Two of these bridge the base of a soldering robot and carry its pair of table axes. Each lies on ledges that start 260 mm either side of its middle and end at walls 290 mm out; the ledges have M6 threads at 268 mm, 7.5 mm to either side of the centre line, and 4 mm dowels at 273 mm. The axes' channels rest 40 mm above the ledges, centred 124 mm left and right, each with two M4 screws 51 mm from its centre and a 4 mm dowel at it; an M4 deck pillar screws in at the middle. With both tables fully loaded and run to one end, each channel presses with about 125 N, and the seats should sink by less than 0.1 mm. The yearly need is 600.

The height between ledge and channel is 40 mm, and a standard 40 x 40 mm square tube in 6063 fills it without any machining of its faces. It is sawn to 554 mm, which leaves 13 mm to the wall at each end, and drilled.

With a 5 mm wall the second moment is (40⁴ − 30⁴)/12 = 146,000 mm⁴. Two loads of 125 N, each 144 mm from its support, sink the seats by about 0.04 mm. A 2 mm wall would double that, and would give an M4 thread fewer than three turns. Here it has seven, and the channel's dowels get a firm press fit.

The M6 heads pass through 12 mm holes in the top wall and clamp only the lower one, so tightening them cannot squash the tube.

The model, in CadQuery:

```python
"""Cross member."""

import cadquery as cq


def grid(us, vs):
    return [(u, v) for u in us for v in vs]


def both(half, middle=0):
    return (middle - half, middle + half)


CLEAR = {3: 3.4, 4: 4.5, 5: 5.5, 6: 6.6, 8: 9}
SINK = {3: 6.5, 4: 8.2, 5: 10, 6: 12, 8: 14}
DOWEL_TIGHT = {4: 3.98, 5: 4.98}
DOWEL_SLIP = {4: 4.03, 5: 5.03}
CROSS = 40
CROSS_WALL = 5
CROSS_L = 554
CROSS_SCREW_X = 268
CROSS_SCREW_Y = both(7.5)
CROSS_PIN_X = 273
MOUNT_V = both(51)
Y_X = 124

O = [(0, 0)]

tube = (
    cq.Workplane("YZ", origin=(-CROSS_L / 2, 0, CROSS / 2))
    .rect(CROSS, CROSS)
    .rect(CROSS - 2 * CROSS_WALL, CROSS - 2 * CROSS_WALL)
    .extrude(CROSS_L)
)

tube = (
    tube.faces(">Z").workplane(origin=(0, 0, CROSS))
    .pushPoints(grid(both(CROSS_SCREW_X), CROSS_SCREW_Y))
    .cboreHole(CLEAR[6], SINK[6], CROSS - CROSS_WALL)
    .faces(">Z").workplane(origin=(0, 0, CROSS))
    .pushPoints(O + [(x + v, 0) for x in both(Y_X) for v in MOUNT_V])
    .hole(4, CROSS_WALL)
    .faces(">Z").workplane(origin=(0, 0, CROSS))
    .pushPoints(grid(both(Y_X), [0]))
    .hole(DOWEL_TIGHT[4], CROSS_WALL)
    .faces(">Z").workplane(origin=(0, 0, CROSS))
    .pushPoints(grid(both(CROSS_PIN_X), [0]))
    .hole(DOWEL_SLIP[4])
)

result = tube
```
